A toy robot carries four LR6 cells, at most 14.5 × 50.5 mm, side by side in its belly. Design what holds them; they go in from below. Datum: the door screw's axis on the centre line; y rearward, z up from the bay's mouth.

- Cells along x, at y 13.4, 28.2, 43 and 57.8.
- Contact plates, 0.4 mm thick, 12.8 high, inner faces at x ±27.3. Left: two of 24.4 mm, each across two cells. Right: one such across the middle cells, and a 9.6 mm plate with a solder tag at each outer cell.
- Body, in two halves that close on the box from left and right: hoods at y 18.2 and 46.2, outward from x ±29.4, 8.3 mm wide, 1.7 high; screw boss at x 28.6, y 35.6, z 19.7; floor at z −0.4 on the centre line, rising to less than 0.1 below z 0 under the hoods.
- Door: boss up to z 1.3, and on it a 4.5 × 0.5 mm retaining ring that keeps the screw in the door; M2.5 × 10 screw, its head seated at z −0.3, for a 3.5 × 4 mm insert; two 12 × 1.6 mm tabs at the rear, x ±12.
- An 8 mm pull ribbon runs over the cells.

100,000 a year.

The cell bay and the contact slots open downward, so one core forms both. The box is moulded in ABS, with 1.3 mm walls and its upper corners rounded to the cells.

The end walls are thicker, because each holds a slot for its plates and a lip in front of them. The lip also stops a cell's flat end. Ridges between the cells leave a 9 mm channel for the ribbon.

Two lugs on each side slide sideways under the body's hoods, with bevelled ends to find them. One screw tab on the left then holds the box. Its hole is a slot open at the top, so it needs no slide.

The door's screw has a post of its own. The insert is pressed in from above and rests on a shoulder, so a pull on the door only seats it more firmly. A rib ties the post to the bay, and a toe passes the load to the robot's floor. That floor lies 0.4 mm below the bay's mouth, and a toe that ended level with the mouth would carry nothing until the post had sagged so far. This one reaches 0.3 mm below the mouth, which leaves 0.1 mm of play.

The part in build123d (millimetres):

```python
"""Battery box. The brief's datum lies at y 7.8, z 25.9 here; +x is the robot's left."""

import math
from build123d import *

WALL = 2
DRAFT = 1
BELLY_Z = 23.5
SCREW_HOLE = 2.6
SEAT = 1.6
LEAD_IN = 0.5
CELL_D = 14.3
CELL_PITCH = 14.8
CELLS = 4
BAY_Y, BAY_Z, BAY_WALL, BAY_HALF = 13.8, BELLY_Z + WALL + 0.4, 1.3, 27.8
BAY_L = CELLS * CELL_PITCH
CELL_YS = [BAY_Y + CELL_PITCH * (k + 0.5) for k in range(CELLS)]
CELL_Z = BAY_Z + CELL_PITCH / 2
CONTACT_T = 0.4
CONTACT_W = 10
CONTACT_H = 11
CONTACT_LIP = 1
TAG_W = 3.6
CONTACT_X = BAY_HALF - CONTACT_T - 0.1
LUG_YS, LUG_W, LUG_T, LUG_X = (26, 54), 8, 1.6, 33.5
BAY_SCREW, BAY_TAB_X, BAY_TAB_W = (BAY_Y + BAY_L / 2, 45.6), 28.6, 8  # it holds the box in the left half
DOOR_T = 2.4
DOOR_SCREW_Y = 7.8
DOOR_TAB_X = 12
DOOR_TAB_W = 12
DOOR_TAB_T = 1.6
DOOR_Z = BAY_Z - 0.1 - DOOR_T
DOOR_SEAT = DOOR_Z + 2.2
DOOR_FLOOR = 1.6
DOOR_SCREW_D = 2.5
DOOR_SCREW_L = 10
KEEPER_D, KEEPER_T, INSERT_D, INSERT_L = 4.5, 0.5, 3.5, 4
POST_Z, POST_TOP, POST_D = DOOR_SEAT + DOOR_FLOOR, DOOR_SEAT + DOOR_SCREW_L + 0.4, 7.2
RIBBON_W = 8
SIDE, FRONT, PLAN = Plane.YZ, Plane.XZ, Plane.XY  # their normals are +x, -y and +z


def slope(degrees):
    return math.tan(math.radians(degrees))


def both_sides(half):
    """The left half of an outline, with its mirror image."""
    return half + [(-u, v) for u, v in half[::-1] if u]


def both_ways(middle, half):
    """The same, about another centre line."""
    return [(middle + u, v) for u, v in both_sides(half)]


def outset(points, by):
    """The polygon with every side moved outward."""
    turn = math.copysign(1, sum(a[0] * b[1] - a[1] * b[0] for a, b in zip(points, points[1:] + points[:1])))
    normals = [Vector(b[1] - a[1], a[0] - b[0]).normalized() * turn for a, b in zip(points, points[1:] + points[:1])]
    return [tuple(Vector(p) + (m + n) * (by / (1 + m.dot(n))))[:2] for p, m, n in zip(points, normals[-1:] + normals, normals)]


def oblong(u, v, width, height):
    return [(u - width / 2, v - height / 2), (u + width / 2, v - height / 2), (u + width / 2, v + height / 2), (u - width / 2, v + height / 2)]


def prism(plane, points, start, end, draft=0, radius=0, grow=0):
    """The outline, true to size at start, drawn to end along the plane's normal and narrowing by the draft."""
    def ring(at, by):
        with BuildLine(plane.offset(at)) as line:
            if radius:
                FilletPolyline(*outset(points, by), radius=radius, close=True)
            else:
                Polyline(*outset(points, by), close=True)
        return line.wire()
    if not draft:
        return Solid.extrude(Face(ring(start, grow)), plane.z_dir * (end - start))
    return Solid.make_loft([ring(start, grow), ring(end, grow - abs(end - start) * slope(draft))], ruled=True)


def peg(plane, at, d, start, end, draft=0.5):
    """A round boss or core pin, d across at start and narrowing toward end."""
    way = plane.z_dir * math.copysign(1, end - start)
    base, length = Plane(plane.from_local_coords((*at, start)), x_dir=plane.x_dir, z_dir=way), abs(end - start)
    return Solid.make_cone(d / 2, d / 2 - length * slope(draft), length, base) if draft else Solid.make_cylinder(d / 2, length, base)


def seat(plane, at, d, start, end, draft=0, lead=LEAD_IN):
    """A bore with a lead-in at start."""
    way = math.copysign(1, end - start)
    return peg(plane, at, d, start, end, draft) + peg(plane, at, d + 2 * lead + 0.2, start - way * 0.1, start + way * (lead + 0.1), 45)


def common(first, *others):
    with BuildPart() as shared:
        add(first)
        for other in others:
            add(other, mode=Mode.INTERSECT)
    return shared.part


def pair(shape):
    return [shape, shape.mirror(SIDE)]


BRIDGES, ENDS = [(1, (0, 1), 1), (1, (2, 3), 3), (-1, (1, 2), 2)], [(-1, (0,), 0), (-1, (3,), None)]


def contact_y(cells):
    return sum(CELL_YS[k] for k in cells) / len(cells)


def bay(half, grow=0):
    """The room for the cells, open below, with its corners rounded to them."""
    top, lean = BAY_Z + CELL_PITCH, CELL_PITCH * slope(0.6)
    side = [(BAY_Y - lean / 2, BAY_Z + grow), (BAY_Y + BAY_L + lean / 2, BAY_Z + grow), (BAY_Y + BAY_L - lean / 2, top), (BAY_Y + lean / 2, top)]
    ends = [(-half - lean, BAY_Z - 1), (half + lean, BAY_Z - 1), (half, top + 2), (-half, top + 2)]
    return common(prism(SIDE, side, -40, 40, radius=[0, 0, CELL_D / 2 + grow, CELL_D / 2 + grow], grow=grow), prism(FRONT, ends, 0, -90))


def box_lug(y):
    """It runs right across the box; its ends are bevelled to find the hoods of the body's halves."""
    top = BAY_Z + LUG_T
    plan = both_sides([(LUG_X - 2, y - LUG_W / 2), (LUG_X, y - LUG_W / 2 + 1), (LUG_X, y + LUG_W / 2 - 1), (LUG_X - 2, y + LUG_W / 2)])
    side = both_sides([(LUG_X + 1, BAY_Z), (LUG_X + 1, top - 0.9), (LUG_X - 2, top)])
    return common(prism(PLAN, plan, BAY_Z, top), prism(FRONT, side, 0, -90))


def ridge(y):
    """It stands between two cells, and leaves a channel for the ribbon."""
    top = BAY_Z + CELL_PITCH
    section = [(y - 1.9, top + 0.1), (y - 0.5, top - 4.6), (y + 0.5, top - 4.6), (y + 1.9, top + 0.1)]
    return pair(common(prism(SIDE, section, 0, 25), prism(FRONT, [(RIBBON_W / 2 + 0.5, top + 0.2), (RIBBON_W / 2 + 0.7, top - 5), (23, top - 5), (23.2, top + 0.2)], 0, -90)))


post, top, (tab_y, tab_z) = (0, DOOR_SCREW_Y), BAY_Z + CELL_PITCH, BAY_SCREW
with BuildPart() as box:
    add(bay(BAY_HALF + BAY_WALL - 0.1, BAY_WALL))
    add([box_lug(y) for y in LUG_YS])
    add(prism(PLAN, oblong(BAY_TAB_X - SEAT / 2, tab_y, SEAT, BAY_TAB_W), tab_z + 2.6, top + 0.5, -0.55, grow=-0.025))
    add(prism(SIDE, both_ways(tab_y, [(SCREW_HOLE / 2, tab_z - SCREW_HOLE / 2), (SCREW_HOLE / 2 + 0.1, tab_z + 3)]), 20, 35, radius=[1.2, 0, 0, 1.2]), mode=Mode.SUBTRACT)
    add([peg(PLAN, post, POST_D, POST_Z, POST_TOP, 0.6), prism(PLAN, oblong(0, BAY_Y - 0.5, 3, 5), POST_Z, POST_TOP - 0.5, 0.6)])
    toe = [(0.5, BAY_Z - 0.3), (3, BAY_Z - 0.3), (3.1, POST_Z), (5, POST_Z), (5, POST_TOP - 2), (4, POST_TOP - 2), (0.6, POST_Z + 1)]  # it passes the door's load on to the floor, which lies 0.4 under BAY_Z here
    add(common(prism(SIDE, toe, -2, 2), prism(PLAN, oblong(0, 3, 2, 8), POST_TOP, BAY_Z - 1, -0.6)))
    add(bay(CONTACT_X - CONTACT_LIP - 0.15), mode=Mode.SUBTRACT)
    add([half for y in CELL_YS[1:] for half in ridge(y - CELL_PITCH / 2)])
    for side, cells, _ in BRIDGES + ENDS:
        y, width = contact_y(cells), CONTACT_W + CELL_PITCH * (len(cells) - 1)
        slot, window = oblong(side * (CONTACT_X + CONTACT_T / 2), y, CONTACT_T + 0.04, width - 0.16), oblong(side * (CONTACT_X - 1), y, 2.2, width - 2)
        add([prism(PLAN, outline, CELL_Z + CONTACT_H / 2 - drop, BAY_Z - 1, -0.55) for outline, drop in ((slot, 0), (window, 1))], mode=Mode.SUBTRACT)
    add([prism(PLAN, oblong(side * (CONTACT_X + CONTACT_T - 0.8), contact_y(cells), 1.6, TAG_W + 0.4), top + 3, CELL_Z, -0.55) for side, cells, _ in ENDS], mode=Mode.SUBTRACT)
    add(pair(prism(FRONT, oblong(DOOR_TAB_X, BAY_Z + DOOR_TAB_T / 2, DOOR_TAB_W + 0.6, DOOR_TAB_T + 2), -BAY_Y - BAY_L + 1, -BAY_Y - BAY_L - 3)), mode=Mode.SUBTRACT)
    add([peg(PLAN, post, KEEPER_D + 0.6, POST_Z, POST_Z + KEEPER_T + 0.5, DRAFT), seat(PLAN, post, DOOR_SCREW_D + 0.4, POST_Z + KEEPER_T + 0.5, POST_TOP, 0.6),
         seat(PLAN, post, INSERT_D - 0.08, POST_TOP, POST_TOP - INSERT_L, lead=0.3)], mode=Mode.SUBTRACT)

result = box.part
```
